A magnetic limit switch, 55 mm long, lies in a slot along an electric cylinder and must stay exactly where it is set. The barrel is 65 mm square with 6 mm corner radii. One face has a raised strip, 24 mm wide on top and 2 mm high, whose 5.4 mm slot lies 6 mm off the centreline. The part that secures the switch has to go on from that face after the cylinder is assembled, and move along it for adjustment. A motor stands 38 mm from one neighbouring face, and the switch's own cable may tug at it. The yearly need is six.

It has to slide on from the front, so the clip is an open U, 10 mm high, that reaches round the front of the barrel and 18 mm back along both sides. It is milled flat from 6061, which does not divert the magnet's field as a steel clip could.

The arms clear the barrel by 0.3 mm, and a recess clears the raised strip. An M4 set screw in each arm presses on the barrel's side and fixes the clip at any height. A third M4 thread, 6 mm off centre, lies over the slot, so its screw holds the switch itself. The side screws take 0.4 N m, which gives about 500 N each; 1 N m would bend the open U apart for good. The switch's screw takes only 0.15 N m: its 190 N or so push the clip forward off the barrel, and nothing but the side screws' friction holds it there.

Walls of about 6 mm give the M4 threads enough length. Beside the motor they leave some 32 mm for a hexagon key.

The part in CadQuery (millimetres):

```python
"""Switch clip. Two set screws hold it on the barrel, the third holds the switch in its slot."""

import cadquery as cq


def mirrored(half):
    """Corners on the +y side, and their mirror images on the way back."""
    return [*half, *[(x, -y, *rest) for x, y, *rest in reversed(half)]]


BARREL_W = 65
RIDGE_H = 2
RIDGE_ROOM = 14.5
RIDGE_PLAY = 0.5
RIDGE_X = BARREL_W / 2 + RIDGE_H
SLOT_Y = 6
CLIP_H = 10
CLIP_T = 6
CLIP_ARM = 18
CLIP_PLAY = 0.3
CLIP_SCREW_X = BARREL_W / 2 - 12


def outline(corners, height):
    """A polygon whose corners (x, y, radius) are rounded."""
    body = cq.Workplane("XY").polyline([c[:2] for c in corners]).close().extrude(height)
    for x, y, r in corners:
        if r:
            corner = cq.selectors.NearestToPointSelector((x, y, height / 2))
            body = body.edges("|Z").edges(corner).fillet(r)
    return body


def bore(d, depth, point, way):
    """A flat-ended hole down from point, in a face that looks along way."""
    return cq.Workplane(cq.Plane(origin=point, normal=way)).circle(d / 2).extrude(-depth)


RIDGE_RELIEF = mirrored([(BARREL_W / 2, RIDGE_ROOM + RIDGE_H + RIDGE_PLAY, 0), (RIDGE_X + RIDGE_PLAY, RIDGE_ROOM, 5.5)])
CLIP_IN, CLIP_OUT, CLIP_TIP = BARREL_W / 2 + CLIP_PLAY, BARREL_W / 2 + CLIP_T, BARREL_W / 2 - CLIP_ARM
CLIP_FRONT = RIDGE_X + CLIP_T
CLIP_OUTLINE = [*mirrored([(CLIP_TIP, CLIP_OUT, 1), (CLIP_OUT, CLIP_OUT, 5), (CLIP_OUT, RIDGE_ROOM + CLIP_T, 5.5), (CLIP_FRONT, RIDGE_ROOM, 3)])[::-1],
                (CLIP_TIP, CLIP_IN, 0), (BARREL_W / 2, CLIP_IN, 4.5), *RIDGE_RELIEF, (BARREL_W / 2, -CLIP_IN, 4.5), (CLIP_TIP, -CLIP_IN, 0)]
CLIP_SCREWS = [*[((CLIP_SCREW_X, side * CLIP_OUT, CLIP_H / 2), (0, side, 0)) for side in (1, -1)], ((CLIP_FRONT, SLOT_Y, CLIP_H / 2), (1, 0, 0))]

p = outline(CLIP_OUTLINE, CLIP_H)
for point, way in CLIP_SCREWS:
    p = p.cut(bore(4, CLIP_T, point, way))

result = p
```
